Each of a robotic mower's two cutting discs needs a hub that joins it to its motor's shaft. One design has to serve both.

- Shaft: points down, 8 mm in diameter, with a flat 3.5 mm from its axis and an M4 thread in its end. At least 9 mm of it is free.
- Disc: plastic, 3 mm thick, with a 14.2 mm centre hole and four 4.4 mm holes on a circle of 12 mm radius. It is fitted from below by M4 screws 12 mm long.
- Torque up to 0.4 N m, at 2,800 rpm on one disc and 3,500 on the other. The disc must run true.
- It may never drop off, even if one fastening loosens.
- A key can reach the hub from one side.
- Wet grass.
- 60,000 a year.

Running true matters most at 3,500 rpm, so the hub is turned from aluminium bar: a round piece, light and safe in wet grass. Disc spigot, seat and shaft bore are all turned about one axis.

The bore is 8 mm and 9 deep, with a 3 mm floor. An M4 screw through the floor into the shaft's end pulls the hub home. A set screw from the side bears on the flat and keeps the hub from turning. Its tip is 2.5 mm wide, so 0.4 N m pushes back on the tip's edge with some 320 N, which an M4 thread bears. Each also holds the hub if the other loosens.

Below, a 14 mm spigot, 3 high, centres the disc, and a seat 33 mm across carries it. The four M4 threads run through the full 9 mm, which is just what a 12 mm screw leaves after the disc. They lie 6 mm from the bore and 3 from the rim. They and the set screw's thread are tapped in a jig.

The part in build123d (millimetres):

```python
"""Disc hub."""

import math
from build123d import *

HUB_Z, HUB_H, HUB_SCREW_R, HUB_SET_Z = 51.0, 9.0, 12.0, 54.7
CUT = Mode.SUBTRACT
SIDE = Plane.YZ  # sketch in y and z, extruded along x


def slope(degrees):
    return math.tan(math.radians(degrees))


def pairs(rows):
    return list(zip(rows, rows[1:]))


def polar(r, degrees):
    return r * math.cos(math.radians(degrees)), r * math.sin(math.radians(degrees))


def circle_of(r, count, first=0):
    return [polar(r, first + 360 * k / count) for k in range(count)]


def outline(corners, by=0.0, z=0.0):
    """A closed outline through corners (x, y, radius), anticlockwise, drawn inward by a distance."""
    spots, arcs = [Vector(c[0], c[1], z) for c in corners], []
    for k, corner in enumerate(corners):
        come, go = (spots[k] - spots[k - 1]).normalized(), (spots[(k + 1) % len(spots)] - spots[k]).normalized()
        turn = math.atan2(come.cross(go).Z, come.dot(go))
        left = Vector(0, 0, 1).cross(come + go).normalized()
        tip = spots[k] + left * (by / math.cos(turn / 2))
        r = max(corner[2] - by * math.copysign(1, turn), 0.3) if len(corner) > 2 and corner[2] else 0
        leg, rise = r * abs(math.tan(turn / 2)), math.copysign(r / math.cos(turn / 2) - r, turn)
        arcs.append((tip - come * leg, tip + left * rise, tip + go * leg) if r else (tip,))
    edges = []
    for arc, following in pairs([*arcs, arcs[0]]):
        edges += [Edge.make_three_point_arc(*arc)] if len(arc) > 1 else []
        edges.append(Edge.make_line(arc[-1], following[0]))
    return Wire(edges)


class Turned(BasePartObject):
    """A profile of (radius, z, corner radius) revolved about the plane's normal."""

    def __init__(self, profile, on=Plane.XY, mode=Mode.ADD):
        solid = Solid.revolve(Plane.XZ.from_local_coords(Face(outline(profile))), 360, Axis.Z)
        super().__init__(on.from_local_coords(solid), mode=mode)


class Bore(Turned):
    """A hole from its mouth to its end, d across there, with a lead-in chamfer and draft if given."""

    def __init__(self, d, mouth, end, lead=0.0, draft=0.0, on=Plane.XY):
        way, r = math.copysign(1, end - mouth), d / 2 + abs(end - mouth) * slope(draft)
        lip = [(r + lead, mouth), (r, mouth + way * lead)] if lead else [(r, mouth)]
        super().__init__([(0, mouth), *lip, (d / 2, end), (0, end)], on, CUT)


def hub_profile():
    """(radius, z) of the disc hub: a spigot for the disc, and a bore whose floor is screwed to the end of the motor's shaft."""
    top = HUB_Z + HUB_H
    return [(2.15, HUB_Z - 3), (6.5, HUB_Z - 3), (7, HUB_Z - 2.5), (7, HUB_Z), (16.5, HUB_Z), (17, HUB_Z + 0.5), (17, top - 0.5), (16.5, top),
            (4.5, top), (4, top - 0.5), (4, HUB_Z), (2.15, HUB_Z)]


with BuildPart() as hub:
    Turned(hub_profile())
    with Locations(circle_of(HUB_SCREW_R, 4, 45)):
        Bore(4, HUB_Z, HUB_Z + HUB_H)
    Bore(4, 18, 3, on=SIDE.shift_origin((0, 0, HUB_SET_Z)))

result = hub.part
```
